The thumb and fingers of this prosthetic hand have to move together. What is missing is the link between the thumb's tail and the pin that drives the fingers.

Its two pins are parallel, 17.46 mm apart, hardened and ground. The thumb's is 4.96 mm in diameter, the fingers' 6.46 mm. On the thumb's pin there is 2.2 mm between the tail's face and the pin's head, and the link must fit in it with play.

It carries load both ways. The highest is about 263 N, when someone prises the fingertips apart with 40 N. It rocks on both pins at each grasp and gets grease only at assembly. Sweat may creep in. One per hand, 200 a year.

With hardened pins and no room for bushes, the link itself has to be the bearing. Phosphor bronze runs well on hard steel with little grease and does not rust, so the eyes can be plain reamed holes of 5 and 6.5 mm.

It is 2 mm thick, which leaves 0.2 mm of side play. Pressure in the smaller eye is 263 / (2 × 5) = 26 MPa.

Both eyes keep a 1.5 mm rim, so the larger one has a 4.75 mm outer radius against 4 mm. Across an eye, two rims carry the pull: 263 / (2 × 1.5 × 2) = 44 MPa. Between the eyes the sides draw in to a 5 mm waist, where the stress is 26 MPa.

The outline is cut from flat sheet and the eyes are reamed afterwards, since their spacing and finish decide how evenly the digits close.

The part in CadQuery (millimetres):

```python
"""Finger link."""

import math
import cadquery as cq

DRIVE_PIN = cq.Vector(-1, -67)
TAIL_PIN = cq.Vector(3, -50)
PIN_D = 5
DRIVE_JOURNAL_D = 6.5
LINK_T = 2
EYE_R = 4
LINK_WAIST = 5
LINK_HOLLOW_R = 5


def heading(a, b):
    """Direction of the line that leaves circle a and meets circle b."""
    dx, dy = b[0] - a[0], b[1] - a[1]
    return math.atan2(dy, dx) + math.asin((a[2] - b[2]) / math.hypot(dx, dy))


def tangent(a, b):
    """End points of the line that leaves circle a and meets circle b."""
    way = heading(a, b) - math.pi / 2
    return [(x + r * math.cos(way), y + r * math.sin(way)) for x, y, r in (a, b)]


def link_profile(half, far_eye):
    waist = LINK_WAIST / 2 + LINK_HOLLOW_R
    far_r = EYE_R + (far_eye - PIN_D) / 2
    hollow = (0, -waist, -LINK_HOLLOW_R)
    p0, p1 = tangent((-half, 0, EYE_R), hollow)
    p2, p3 = tangent(hollow, (half, 0, far_r))
    q0, q1, q2, q3 = [(x, -y) for x, y in (p0, p1, p2, p3)]
    return (
        cq.Workplane("XY")
        .moveTo(*p0)
        .lineTo(*p1)
        .threePointArc((0, -LINK_WAIST / 2), p2)
        .lineTo(*p3)
        .threePointArc((half + far_r, 0), q3)
        .lineTo(*q2)
        .threePointArc((0, LINK_WAIST / 2), q1)
        .lineTo(*q0)
        .threePointArc((-half - EYE_R, 0), p0)
        .close()
    )


half = (DRIVE_PIN - TAIL_PIN).Length / 2
far_eye = DRIVE_JOURNAL_D

piece = link_profile(half, far_eye).extrude(LINK_T)
for side, eye in ((-1, PIN_D), (1, far_eye)):
    piece = (
        piece.faces(">Z")
        .workplane(origin=(0, 0, 0))
        .moveTo(side * half, 0)
        .hole(eye)
    )

result = piece
```
